Each of the four bearing cups in a truck's axle joint is pressed through an ear of a yoke from outside, and something must stop it creeping out again. This part does that, at the ear's inner face.

The cup is 34.93 mm across and has a groove 1.8 mm wide with a 33 mm floor. The groove's inner wall lies 1.4 mm from the ear's face, and that distance sets the joint's play, so any error in thickness goes straight into it. The ear's face is ground flat for 20 mm around the bore's centre; the bore is 34.89 mm.

The part must go on from the side, with the cup in place, and come off again with a punch when the bearing is renewed. Outward shocks reach 0.8 kN. Mud and water get at it. 80,000 a year.

A flat C of spring steel slides into the groove from the side. It is blanked from hard strip, so it needs no later hardening that could warp it. Both faces are then ground to 1.4 mm, because thickness is what sets the play. Phosphating helps against rust.

Inside it matches the groove's 33 mm floor. The mouth is 32 mm wide, so the clip springs open by 1 mm as it goes on and then holds itself. It reaches round more than half of the groove.

The outside is 40 mm, which gives a bearing 2.5 mm wide on the ear along the clip's arc and stays on the ground face. On the groove's wall, 800 N over roughly 60 mm² is about 13 MPa.

The tips are cut off square, 7 mm past the middle, to give a punch a flat to drive on.

The part in CadQuery (millimetres):

```python
"""Clip."""

import cadquery as cq

GROOVE_D = 33
CLIP_D, CLIP_T, CLIP_MOUTH, CLIP_TIP, CLIP_R = 40, 1.4, 32, 7, 0.3  # square tips to drive it off by

clip = (
    cq.Workplane("XY")
    .circle(CLIP_D / 2)
    .circle(GROOVE_D / 2)
    .extrude(CLIP_T)
    .moveTo(0, CLIP_D / 2)
    .rect(CLIP_MOUTH, CLIP_D)
    .cutThruAll()
    .moveTo(0, CLIP_TIP + CLIP_D / 2)
    .rect(2 * CLIP_D, CLIP_D)
    .cutThruAll()
    .edges("|Z")
    .edges(">Y")
    .fillet(CLIP_R)
)

result = clip
```
